Behind a servo motor's rear shield, a ring-shaped housing encloses the encoder and carries its socket. Datum: the shield's face; sizes in mm.
- Shield: pilot 101.92 across and 6 high, with an O-ring in it. A cover with the same pilot closes the other end, at 44.
- Four M4 screws at (±39.3, ±39.3) run from the cover through to the shield.
- Inside: an encoder 56 across, with leads looping out to 85.
- Socket: 25 square flange on a 26 square gasket, 62 from the axis and 26 behind the datum, leaning 25° from vertical toward negative x. Its tail is 18.8 across; four M2.5 screws stand 19.8 apart in a square.
- IP65; 3,000 a year.

A thin ring with lugs and a leaning pad would take long to mill, and at 3,000 a year a die pays. I cast it in A380, with a slide that draws along the socket's axis and forms the pad and its opening.

The body is 110 mm across, with four round lugs for the screws. Cores from both ends meet at a waist of 100 mm, so each draws freely. The two mouths are turned to 102 mm, 0.08 over the pilots, with a chamfer that eases the O-rings in.

The pad is 26 mm square, to match the gasket, and is milled flat at 62 mm. Its M2.5 threads are 7.5 deep and end blind in the wall, so no water can follow the screws. The opening tapers from about 20 to 19 mm and passes the socket's tail.

The model, in build123d:

```python
"""Encoder housing. z = 0 lies on the rear shield."""

from functools import cache
from math import cos, radians, sin, tan
from build123d import *

STOCK = 0.5
DRAFT = 1
LEAD = 0.5  # lead-in chamfers
PITCH = {2.5: 0.45, 3: 0.5, 4: 0.7, 5: 0.8, 6: 1, 8: 1.25, 12: 1.75}
TAP_DRILL = {2.5: 2.05, 3: 2.5, 4: 3.3, 5: 4.2, 6: 5, 8: 6.8, 12: 10.2}
CLEARANCE = {2.5: 2.9, 3: 3.4, 4: 4.5, 5: 5.5, 6: 6.6}
HOUSING_L = 310
FLANGE_T = 17
REAR_T = 18
HOUSING_X = -FLANGE_T - HOUSING_L
REAR_FACE_X = HOUSING_X - REAR_T
PILOT_D = 102
PILOT_L = 6
CAN_D, CAN_L = 110, 44
LUG_PITCH, LUG_R, LUG_BLEND = 78.6, 6, 2
LUGS = [(i * LUG_PITCH / 2, j * LUG_PITCH / 2) for i in (1, -1) for j in (1, -1)]
SOCKET_X, SOCKET_LEAN, PAD_R, PAD_W, PAD_DRAFT = -371, 25, 62, 26, 4
SOCKET_PITCH = 19.8
SOCKET_WAY_D = 19
SOCKET_THREAD_L = 7.5


def polar(radius, angle):
    return radius * cos(radians(angle)), radius * sin(radians(angle))


def slope(angle):
    return tan(radians(angle))


def turned(profile, rounds=()):
    """The solid that a closed profile sweeps about Z; rounds: (radius, corners) to fillet."""
    with BuildPart() as solid:
        with BuildSketch(Plane.XZ) as section:
            Polygon(*profile, align=None)
            for radius, corners in rounds:
                fillet([section.vertices().sort_by_distance((*corner, 0))[0] for corner in corners], radius)
        revolve(axis=Axis.Z)
    return solid.part


def drafted(sketch, z0, z1, angle):
    """The sketch, laid at z0 and narrowing toward z1."""
    prism = Solid.extrude(Pos(0, 0, z0) * sketch.faces()[0], (0, 0, z1 - z0))
    return prism.draft(prism.faces().sort_by(Axis.Z)[1:-1], Plane((0, 0, z0), z_dir=(0, 0, z1 - z0)), angle)


def drill_depth(d, thread_l):
    return thread_l + 2 * PITCH[d]


def tapped(d, thread_l):
    """A blind tapped hole down from z = 0: the thread, plain at its major diameter, then the core hole."""
    core, depth = TAP_DRILL[d] / 2, drill_depth(d, thread_l)
    return turned([(0, 1), (d / 2, 1), (d / 2, -thread_l), (core, -thread_l), (core, -depth), (0, -depth - core / slope(59))])


def lugged_outline(d, lug_r):
    with BuildSketch() as outline:
        Circle(d / 2)
        with Locations(*LUGS):
            Circle(lug_r)
        fillet([v for v in outline.vertices() if abs(Vector(v).length - d / 2) < 0.01 and abs(v.Y) > 1], LUG_BLEND)
    return outline.sketch


SOCKET_WAY = (*polar(1, 90 + SOCKET_LEAN), 0)
PAD = Plane((*polar(PAD_R, 90 + SOCKET_LEAN), SOCKET_X - REAR_FACE_X), x_dir=(0, 0, 1), z_dir=SOCKET_WAY)
SOCKET_SCREWS = [(i * SOCKET_PITCH / 2, j * SOCKET_PITCH / 2) for i in (1, -1) for j in (1, -1)]
CAN_MOUTH = [(PILOT_D / 2 + LEAD, 0), (PILOT_D / 2, 2 * LEAD), (PILOT_D / 2, PILOT_L + 1), (PILOT_D / 2 - 1.5, PILOT_L + 4)]
CAN_WAIST_R = PILOT_D / 2 - 1


def socket_core():
    """The cored way for the socket's tail."""
    return PAD * turned([(0, STOCK), (SOCKET_WAY_D / 2 + 0.5, STOCK), (SOCKET_WAY_D / 2, -15), (0, -15)])


def can_core():
    mouth = PILOT_D / 2 - 0.3
    return turned([(0, STOCK), (mouth, STOCK), (CAN_WAIST_R, -CAN_L / 2), (mouth, -CAN_L - STOCK), (0, -CAN_L - STOCK)])


def lug_cores():
    """Pins from both halves of the die, which meet at the waist; the holes are drilled to size."""
    root = (CLEARANCE[4] - STOCK) / 2
    pin = turned([(0, STOCK), (root, STOCK), (root - CAN_L / 2 * slope(DRAFT), -CAN_L / 2), (root, -CAN_L - STOCK), (0, -CAN_L - STOCK)])
    return [Pos(x, y) * pin for x, y in LUGS]


@cache
def encoder_housing_casting():
    pad_h = 12
    with BuildSketch() as pad_foot:
        RectangleRounded(*[PAD_W + 2 * pad_h * slope(PAD_DRAFT)] * 2, 3)
    with BuildPart() as casting:
        add(drafted(lugged_outline(CAN_D, LUG_R), STOCK, -CAN_L - STOCK, DRAFT))
        add(PAD * drafted(pad_foot.sketch, -pad_h, STOCK, PAD_DRAFT))
        add([can_core(), socket_core(), *lug_cores()], mode=Mode.SUBTRACT)
    return casting.part


with BuildPart() as can:
    add(encoder_housing_casting())
    for z, way in ((0, -1), (-CAN_L, 1)):
        add(turned([(r, z + way * h) for r, h in [(0, -1), (CAN_D, -1), (CAN_D, 0), *CAN_MOUTH, (0, CAN_MOUTH[-1][1])]]), mode=Mode.SUBTRACT)
    with Locations(*LUGS):
        Hole(CLEARANCE[4] / 2)
    with Locations(PAD):
        Box(2 * PAD_W, 2 * PAD_W, 2, align=(Align.CENTER, Align.CENTER, Align.MIN), mode=Mode.SUBTRACT)
        with Locations(*SOCKET_SCREWS):
            add(tapped(2.5, SOCKET_THREAD_L), mode=Mode.SUBTRACT)

result = can.part
```
